The bushing fixes a rotary switch in a 22.3 mm door hole with a 3.2 mm notch (24.1 mm over it), guides its stem, stops its handle and carries the contact block behind; 100,000 a year, IP66 in front. Heights are from the door face, positive outward: a front plate offers a 35.4 mm well with its floor at 3.7, a 29 mm O-ring in it and a 22.4 mm hole through it, slotted 3.3 mm wide out to 13 mm radius in line with the door's notch, an M22 x 1 nut clamps sheet of 1 to 4 mm, the stem tapers from 14.3 mm at -23.5 to 13.8 at its shoulder at 4.7 and has a 12.2 mm collar from there to 6.1, which pushes in the 10 x 1.5 mm O-ring on its 10.2 mm neck, and the handle's hub starts at 12. Two handle ribs at 16.3 mm radius, each 30° wide and reaching down to 7, must stop 90° apart under 4 N m; the block has a 20.2 mm socket, keys 4 and 6 mm wide at top and bottom, a 2.75 mm latch lip from -14.5 to -17.25, and may pull sideways with 80 N at -50.

Everything on the axis locates on this piece, so it is one moulding in glass-filled nylon, with the thread formed in the tool.

- **Flange:** 35 mm across and 2.2 mm thick. Its flat back closes the O-ring's groove. The tool's jaws leave no seam there.
- **Stops:** two 60° blocks, 2 mm wide, rise to 10.5 mm and leave the ribs 90°. Each takes 123 N at 4 N m.
- **Panel key:** 3 mm wide, down to -1.8 mm. In 1 mm sheet it would bear at about 210 MPa alone, so the nut's grip must help. This is the weak spot.
- **Spigot:** 20 mm, with a 17.6 mm groove for the latch. The section left at the groove sees 80 N x 36 mm, about 10 MPa.
- **Notches:** 4.2 and 6.2 mm wide, flared at the mouth, so the block finds its way on and fits one way only.
- **Stem seal:** the groove has a flared entry that leads the O-ring in.

The part in FreeCAD (millimetres):

```python
"""Bushing."""

import FreeCAD as App
import Part
from FreeCAD import Vector
from math import cos, radians, sin, tan

DRAFT = 0.5
LEAN = tan(radians(DRAFT))
PLAY = 0.2  # a side, between mouldings that run on each other
FIT = 0.1  # a side, between mouldings that nest
HUB_Z = 12
STOP_R, STOP_SPAN, STOP_Z, STOP_H = 16.3, 30, 7, 3.5  # the handle's end stops on the bushing
STEM_D = 14.3
NECK_D = 10
SHOULDER_Z = 4.7
END_PLAY = 0.3
THREAD_D = 22
THREAD_END = -12.4
PANEL_KEY_W, PANEL_KEY_R, PANEL_KEY_END = 3, 12.8, -1.8  # for the door hole's notch, 3.2 wide and 24.1 over it
FLANGE_D, FLANGE_Z, FLANGE_T = 35, 3.7, 2.2
SPIGOT_D, SPIGOT_END, GROOVE_D, LEAD_IN = 20, -23.8, 17.6, 0.7
TOP_KEY_W, BOTTOM_KEY_W, SPIGOT_KEY_H = 4, 6, 2.8  # unequal, so that the block goes on one way only
GLAND = 1.2
GLAND_W = 2.1
SEAL_LEAD = 1.1
SEAL_FLARE = 0.4
SEAL_Z = SHOULDER_Z + END_PLAY + SEAL_LEAD
BLOCK_Y = 37.5
LATCH_Z = -23  # front of the latch's lip, counted rearward from a plane BLOCK_Y behind the door face
LATCH_T = 5.5
LIP_T = LATCH_T / 2
THROW = 90

ORIGIN, AXIS = Vector(0, 0, 0), Vector(0, 0, 1)


def outline(points):
    """A closed wire through these points."""
    return Part.makePolygon([*points, points[0]])


def halves(points):
    """An outline from its right half."""
    return [*points, *((-u, v) for u, v in reversed(points))]


def panel_key_section(z):
    """The panel key's outline at this height, its walls leaning in by the mould's draft."""
    inset = (FLANGE_Z - z) * LEAN
    x = PANEL_KEY_W / 2 - inset
    y1, y2 = PANEL_KEY_R - 3 + inset, PANEL_KEY_R - inset
    return outline([Vector(-x, y1, z), Vector(x, y1, z), Vector(x, y2, z), Vector(-x, y2, z)])


def drafted_sector(radius, start, end, bore, z, height):
    """A piece of a ring, its walls leaning in by the mould's draft."""
    inset = height * LEAN
    base = Vector(0, 0, z)
    ring = Part.makeCone(radius, radius - inset, height, base).cut(
        Part.makeCone(bore, bore + inset, height, base))
    corners = [base + Vector(2 * radius * cos(radians(a)), 2 * radius * sin(radians(a)), 0)
               for a in (start, end)]
    # Leaning the wedge along its bisector moves both of its sides in by the inset
    middle = radians((start + end) / 2)
    shift = inset / sin(radians((end - start) / 2))
    wedge = Part.Face(outline([base, *corners])).extrude(
        Vector(shift * cos(middle), shift * sin(middle), height))
    return ring.common(wedge)


groove = -BLOCK_Y - LATCH_Z
step, nose, mouth = SHOULDER_Z + END_PLAY, HUB_Z - FIT, STEM_D / 2 + PLAY
shank, spigot, bore = THREAD_D / 2, SPIGOT_D / 2, mouth - (step - SPIGOT_END) * LEAN
journal, gland = NECK_D / 2 + 1.5 * FIT, NECK_D / 2 + FIT + GLAND

profile = [
    (mouth, SPIGOT_END), (spigot - 0.8, SPIGOT_END), (spigot, SPIGOT_END + 1.4),
    (spigot, groove - LIP_T - PLAY), (GROOVE_D / 2, groove - LIP_T - PLAY), (GROOVE_D / 2, groove + PLAY), (spigot, groove + PLAY),
    (spigot, THREAD_END), (shank, THREAD_END), (shank, PANEL_KEY_END), (shank + 0.06, FLANGE_Z), (FLANGE_D / 2, FLANGE_Z), (FLANGE_D / 2, FLANGE_Z + FLANGE_T),
    (bore + 2, FLANGE_Z + FLANGE_T), (bore + 1, nose), (journal, nose), (journal, SEAL_Z + GLAND_W),
    (gland, SEAL_Z + GLAND_W), (gland, SEAL_Z), (gland + SEAL_FLARE, step), (bore, step),
]
bushing = Part.Face(outline([Vector(r, 0, z) for r, z in profile])).revolve(ORIGIN, AXIS, 360)

panel_key = Part.makeLoft([panel_key_section(PANEL_KEY_END), panel_key_section(FLANGE_Z)], True, True)

# Stops for the handle, and flared notches for the block's keys
stop = drafted_sector(STOP_R + 1, THROW + STOP_SPAN, 180, STOP_R - 1,
                      FLANGE_Z + FLANGE_T, STOP_Z + STOP_H - FLANGE_Z - FLANGE_T)
bushing = bushing.multiFuse([panel_key, stop, stop.rotated(ORIGIN, AXIS, 180)]).removeSplitter()
for angle, key in ((90, TOP_KEY_W), (270, BOTTOM_KEY_W)):
    half = key / 2 + FIT
    points = halves([(half + LEAD_IN, 0), (half, LEAD_IN), (half, SPIGOT_KEY_H + PLAY)])
    notch = Part.Face(outline([Vector(0, u, SPIGOT_END + v) for u, v in points])).extrude(Vector(THREAD_D, 0, 0))
    bushing = bushing.cut(notch.rotated(ORIGIN, AXIS, angle))

result = bushing
Part.show(result)
```
